- Covers the button cells in a toy dog's chest and forms its chin, throat and chest; white.
- Datum: axis of a Ø4.6 bead across the dog's mouth; x rearward, z up.
- The body's opening runs from z 0 down to z -33.7, and is at most 16.2 wide.
- Cells Ø11.6, lying across, at x 21.8, z -7 and -20.2. Their holder's front face is at x 18.5.
- The holder has an M2 insert, x 20.3 to 23.3, at z -29.2, in a boss that ends at x 15.8. An M2 x 8 captive screw, head Ø4, goes with it; under the head it has a waist, Ø1.45 and 5 long, then 3 of thread. A washer tapped M2, Ø4 x 0.4, is run over the thread behind the door and lies loose on the waist. The boss has a slot for the washer and the screw's tip, 4.2 wide and open below, from x 15.8 to 19.4.
- A speaker behind the cells has to be heard, but no pin may reach a cell.
- It opens only with a tool, the screw stays with it, and a 50 N pull at the chin must not free it.
- Yearly need: 200,000.

One screw has to be enough, so the top end hooks over the bead. The hook is 1.8 mm thick and 9 mm wide, and leaves 0.15 mm round the bead. It could slip off if the door moved back, so two deep 1.1 mm webs reach to within 0.1 mm of the holder's face. The pull at the chin is still to be tested.

The door swings out about the mouth, and the lower edges of its panel are bevelled by 28° to let it. At the bottom a 4.3 mm well takes the screw's head on a 1.2 mm web with a 2.2 mm hole, in which the screw can slide back 3.4 mm, until the thread draws its washer against the web. The hole alone would let the screw fall out.

Three sound holes of 1.4 x 1.9 mm each end in a rib, so sound leaves sideways and a pin meets plastic. The shell is 1.3 mm ABS from a two-plate mould. The gate sits on the hook, where it can't be seen.

The part in build123d (millimetres):

```python
"""Cell door. The axis of the bead, the brief's datum, lies at x = -41.3, z = 47 here; x runs rearward and z up, as in the brief."""

import math
from collections import namedtuple
from functools import cache
from build123d import *

Mass = namedtuple("Mass", "at size full tilt bend taper blend", defaults=((2, 2), 0, 0, (0, 0), 1))
Form = namedtuple("Form", "y spine stations masses")
FRONT_PAD_Y = -19.5
REAR_PAD_Y = -21.5
HEAD = Form(0, ((-33, 51), (-14, 51)), (45, 45), (
    Mass((-14.5, 56.5), (18.5, 16, 17), (2.1, 2)),  # skull
    Mass((-18.5, 47.5), (13.5, 14, 10), (2.1, 2.1), 15, blend=6),  # cheeks
    Mass((-29.5, 50.5), (11, 10.2, 13.3), (3, 3.1), 93, -1.5, (0.45, 0), 6),  # muzzle
    Mass((-16.5, 39.5), (12, 13, 13), (2.1, 2.2), -10, blend=6)))  # neck
TRUNK = Form(0, ((-17, 23), (29, 25)), (81, 45), (
    Mass((16.5, 26), (18.5, 16.5, 25.5), (2.4, 2.7), 84, 0, (0.05, 0.05)),  # back and rump
    Mass((10, 16), (9, 15, 29.5), (3.3, 4), 90, blend=6),  # belly
    Mass((-14, 23.5), (15.5, 17, 16.5), (2.3, 3.3), 20, 0, (0.15, -0.15), 7),  # chest
    Mass((-26.9, 23.6), (3.2, 6.4, 3.7), (2.5, 2.3), blend=2),  # bulge of the door
    Mass((-6, 24.5), (14.5, 23, 14), blend=3),  # shoulder
    Mass((23.5, 26), (16.5, 27, 17), blend=4)))  # haunch
COLLAR_AT, COLLAR_TILT, COLLAR_HALF = (-15.5, 36.6), 13, (13.1, 13.5)
COLLAR_RINGS = ((-2.6, -0.3), (-1.5, 0.9), (0.2, 0.7), (1.4, 0.1), (2.1, -1.1))  # height on the collar, and how far it stands out there
NOSE = ((-2.1, 57.6), (-1.1, 55.4), (1.1, 55.4), (2.1, 57.6))  # in front view: (y, z)
WALL = 1.3
DRAFT = 1
RIB_DRAFT = 0.6
RIB_T = 1.1
SEAM = 0.15
FIT = 0.1
RELIEF = 0.3
WAIST_X = 7
WEB_T = 1.2
DOOR_TOP, DOOR_BOTTOM, DOOR_Y, DOOR_WAIST = 47, 21, 8.1, 25.8
DOOR_EDGE = ((1, DOOR_TOP), (-7.3, DOOR_TOP, 1.5), (-7.5, 34, 20), (-DOOR_Y, 27.5, 20), (-DOOR_Y, DOOR_WAIST - 1), (1, DOOR_WAIST - 1))  # (y, z)
DOOR_SCREW_Z, DOOR_TAB_Z, DOOR_NOTCH_Z, DOOR_TAB_Y, DOOR_WELL_D = 17.8, 14.7, 13.3, 3.3, 4.3
DOOR_TAB_R, DOOR_NOTCH_R, SOUND_Z, SOUND_PITCH, SOUND_HOLE = 3.1, 2, 29.7, 3.6, (1.9, 1.4)
DOOR_HINGE = (-41.3, DOOR_TOP)
DOOR_FRONT = -27.3
DOOR_BEVEL = 28
DOOR_DEPTH_X = -23.5
DOOR_SEAT_X = -25.5
BEAD_R, HOOK_T, HOOK_WRAP, HOOK_FOOT, HOOK_Y, DOOR_WEB_Y, DOOR_WEB_Z = 2.3, 1.8, 66, 10, 4.5, 6.3, (24, 45.7)
SOUND_FLOORS, SOUND_LEAN, DOOR_RIB_X, DOOR_RIB_Z = ((0, -26.45), (-SOUND_PITCH, -26.15)), 12, -24.8, (25, 41)
DOOR_CLEAR_D = 2.2
CELL_D = 11.6
CELL_X = -19.5
CELLS_Z = (26.8, 40)
HOLDER_FRONT = -22.8
UP = (0, 0, 1)
FORWARD = (-1, 0, 0)


def level(form, depth, x, y, z):
    """Above 0 outside, and below 0 inside the form with all its masses made smaller by depth; y counts from the form's plane."""
    out = math.inf
    for m in form.masses:
        dx, dz, tilt = x - m.at[0], z - m.at[1], math.radians(m.tilt)
        along = dz * math.cos(tilt) + dx * math.sin(tilt)
        across = dx * math.cos(tilt) - dz * math.sin(tilt) - m.bend * (along / m.size[2]) ** 2
        wide, thick = (size * (1 + taper * math.tanh(along / m.size[2])) - depth for size, taper in zip(m.size, m.taper))
        n, e = m.full
        ratio = ((abs(across / wide) ** n + abs(y / thick) ** n) ** (e / n) + abs(along / (m.size[2] - depth)) ** e) ** (1 / e)
        own = math.hypot(dx, y, dz) * (1 - 1 / ratio)
        out = min(out, own) - max(m.blend - abs(out - own), 0) ** 3 / (6 * m.blend ** 2)
    return out - y * math.tan(math.radians(DRAFT))


def station(form, depth, u, v):
    """The point of the form's surface at u along it and v round it, both from -1 to 1; the border lies a little past the form's plane."""
    tail, head = (Vector(x, 0, z) for x, z in form.spine)
    along, start = (head - tail).normalized(), tail + (head - tail) * ((1 + u) / 2)
    u, v = u * math.sqrt(1 - v * v / 3), v * math.sqrt(1 - u * u / 3)
    turn, way = math.radians(100) * math.hypot(u, v), math.atan2(v, u)
    ray = (along * math.cos(way) + along.cross(Vector(0, 1, 0)) * math.sin(way)) * math.sin(turn) - Vector(0, math.cos(turn), 0)
    (x, y, z), (i, j, k), near, far = start, ray, 0, 32
    while far - near > 0.0001:
        r = (near + far) / 2
        near, far = (r, far) if level(form, depth, x + r * i, y + r * j, z + r * k) < 0 else (near, r)
    return x + r * i, form.y + y + r * j, z + r * k


@cache
def skin(form, depth=0):
    """The form's left half as a solid, with its surface so deep under the outside."""
    rows, columns = ([2 * k / (count - 1) - 1 for k in range(count)] for count in form.stations)
    sections = [Edge.make_spline([station(form, depth, u, v) for v in columns], parameters=columns) for u in rows]
    surface = Shell.make_loft([Wire([s]) for s in sections]).face()
    blank = Solid.make_box(200, 50, 200, Plane((-100, form.y - 50, -50)))
    return min(blank.split(surface, keep=Keep.ALL), key=lambda s: s.volume)


@cache
def outline(corners, grow=0):
    """A closed sketch through the corners; a third number rounds its corner."""
    with BuildSketch() as sketch:
        with BuildLine():
            FilletPolyline([c[:2] for c in corners], radius=[sum(c[2:]) for c in corners], close=True)
        make_face()
        if grow:
            offset(amount=grow, kind=Kind.INTERSECTION)
    face = sketch.face()
    return face if face.normal_at().Z > 0 else -face


def across(sketch, y0=1, y1=-40):
    """A sketch in side view, extruded from y0 to y1."""
    return Solid.extrude(Plane.XZ.offset(-y0) * sketch, (0, y1 - y0, 0))


def brick(x, y, z):
    """A box between two values on each axis."""
    return Solid.make_box(*(abs(b - a) for a, b in (x, y, z)), Plane((min(x), min(y), min(z))))


def rod(start, way, d, length, draft=0):
    """A round pin that is d across at its start, and narrows from there by the draft."""
    plane = Plane(start, z_dir=way)
    return Solid.make_cone(d / 2, d / 2 - length * math.tan(math.radians(draft)), length, plane) if draft else Solid.make_cylinder(d / 2, length, plane)


def post(at, d, y0, y1, draft=0):
    """A round pin across the body at (x, z)."""
    return rod((at[0], y0, at[1]), (0, y1 - y0, 0), d, abs(y1 - y0), draft)


def rib(plane, width, thick, height):
    """A rib with draft, whose free edge is centred on the plane's origin; it runs along the plane's normal to its root."""
    with BuildPart() as part:
        with BuildSketch(plane):
            Rectangle(width, thick)
        extrude(amount=height, taper=-RIB_DRAFT)
    return part.solid()


def leaning(at, angle):
    """The plane through (x, z) or (x, y, z) whose normal leans from z toward x."""
    x, *_, z = at
    return Plane((x, 0, z), x_dir=Vector(1, 0, 0).rotate(Axis.Y, angle), z_dir=Vector(0, 0, 1).rotate(Axis.Y, angle))


@cache
def hull(depth):
    """Head and trunk on the left side, so deep under the outside, with flat pads for the legs."""
    with BuildPart() as part:
        add(skin(TRUNK, depth))
        add([brick((-20, WAIST_X - 1), (-40, FRONT_PAD_Y + depth), (0, 50)), brick((WAIST_X + 1, 45), (-40, REAR_PAD_Y + depth), (0, 50))], mode=Mode.SUBTRACT)
        add(skin(HEAD, depth))
    return part.solid()


@cache
def outside():
    """The left side as it looks: the hull with collar and nose."""
    with BuildPart() as collar:
        for height, stand in COLLAR_RINGS:
            with BuildSketch(leaning(COLLAR_AT, -COLLAR_TILT).offset(height)):
                Ellipse(COLLAR_HALF[1] + stand, COLLAR_HALF[0] + stand, rotation=90)
        loft()
        split(bisect_by=Plane.XZ)
    with BuildPart() as nose:
        extrude(Plane.YZ.offset(-45) * outline(NOSE), amount=8)
        add(skin(HEAD, -RELIEF), mode=Mode.INTERSECT)
    return hull(0).fuse(collar.part, nose.part)


def door_opening(grow=0, bottom=DOOR_NOTCH_Z, corner=DOOR_NOTCH_R):
    """The left half of the chest's opening. Its lower edges are bevelled, so that the door swings out about the mouth."""
    bevel = Vector(1, 0, 0).rotate(Axis.Y, -DOOR_BEVEL)
    panel = outline(((1, 40), (-DOOR_Y, 40), (-DOOR_Y, DOOR_BOTTOM, 2.5), (1, DOOR_BOTTOM)), grow)
    tab = outline(((1, DOOR_WAIST), (-DOOR_TAB_Y, DOOR_WAIST), (-DOOR_TAB_Y, bottom, corner), (1, bottom)), grow)
    with BuildPart() as part:
        add(Solid.extrude(Pos(bevel * -10) * (Plane.YZ.offset(DOOR_FRONT) * panel), bevel * 20))
        split(bisect_by=Plane.XY.offset(DOOR_WAIST), keep=Keep.BOTTOM)
        add([Solid.extrude(Plane.YZ.offset(-50) * shape, (30, 0, 0)) for shape in (outline(DOOR_EDGE, grow) - Pos(0, DOOR_WAIST - 5) * Face.make_rect(30, 10), tab)])
        add(brick((-50, DOOR_DEPTH_X + 3 * grow), (-10, 0.5), (0, 50)), mode=Mode.INTERSECT)
    return part.solid()


def sound_holes():
    """The middle and the left hole; each ends inside the rib behind it."""
    holes = []
    for y, floor in SOUND_FLOORS:
        with BuildPart() as hole:
            with BuildSketch(Plane.YZ.offset(DOOR_FRONT - 2)), Locations((y, SOUND_Z)):
                SlotOverall(*SOUND_HOLE, rotation=90)
            extrude(amount=5, taper=RIB_DRAFT)
            split(bisect_by=leaning((floor, SOUND_Z), 90 + SOUND_LEAN), keep=Keep.BOTTOM)
        holes.append(hole.solid())
    return holes


def door_hook():
    """The hook in side view: an arc about the mouth, on a foot in the chin."""
    at = lambda r, angle: Vector(DOOR_HINGE) + Vector(r, 0).rotate(Axis.Z, angle)
    inner, outer = BEAD_R + SEAM, BEAD_R + SEAM + HOOK_T
    seam = at(inner, -math.degrees(math.asin(SEAM / inner)))
    with BuildSketch() as sketch:
        with BuildLine():
            ThreePointArc(seam, at(inner, HOOK_WRAP / 2), at(inner, HOOK_WRAP))
            Line(at(inner, HOOK_WRAP), at(outer, HOOK_WRAP))
            ThreePointArc(at(outer, HOOK_WRAP), at(outer, HOOK_WRAP / 2), at(outer, 20))
            Polyline(at(outer, 20), at(HOOK_FOOT, -40), at(inner, -90), at(SEAM, -90), seam)
        make_face()
    return sketch.face()


with BuildPart() as fittings:  # the ribs that keep the cells in, the webs, the screw's boss and the hook
    add([rib(Plane((DOOR_RIB_X, y, sum(DOOR_RIB_Z) / 2), x_dir=UP, z_dir=FORWARD), DOOR_RIB_Z[1] - DOOR_RIB_Z[0], RIB_T, 8) for y, floor in SOUND_FLOORS])
    add([post((CELL_X, z), CELL_D + 2 * FIT, 1, -10) for z in CELLS_Z], mode=Mode.SUBTRACT)
    add(rib(Plane((HOLDER_FRONT - FIT, -DOOR_WEB_Y, sum(DOOR_WEB_Z) / 2), x_dir=UP, z_dir=FORWARD), DOOR_WEB_Z[1] - DOOR_WEB_Z[0], RIB_T, 17))
    add([rod((DOOR_SEAT_X, 0, DOOR_SCREW_Z), FORWARD, DOOR_WELL_D + 1.6, 6), across(door_hook(), 1, -HOOK_Y)])
with BuildPart() as part:
    add(outside())
    add(door_opening(-SEAM, DOOR_TAB_Z - SEAM, DOOR_TAB_R), mode=Mode.INTERSECT)
    add(hull(WALL), mode=Mode.SUBTRACT)
    add(fittings.part & hull(WALL / 2) & brick((-50, 0), (-10, 0), (0, 55)))
    add([rod((DOOR_SEAT_X - WEB_T, 0, DOOR_SCREW_Z), FORWARD, DOOR_WELL_D, 6), rod((DOOR_SEAT_X, 0, DOOR_SCREW_Z), FORWARD, DOOR_CLEAR_D, 2)], mode=Mode.SUBTRACT)
    add(sound_holes(), mode=Mode.SUBTRACT)
    mirror(about=Plane.XZ)

result = part.part
```
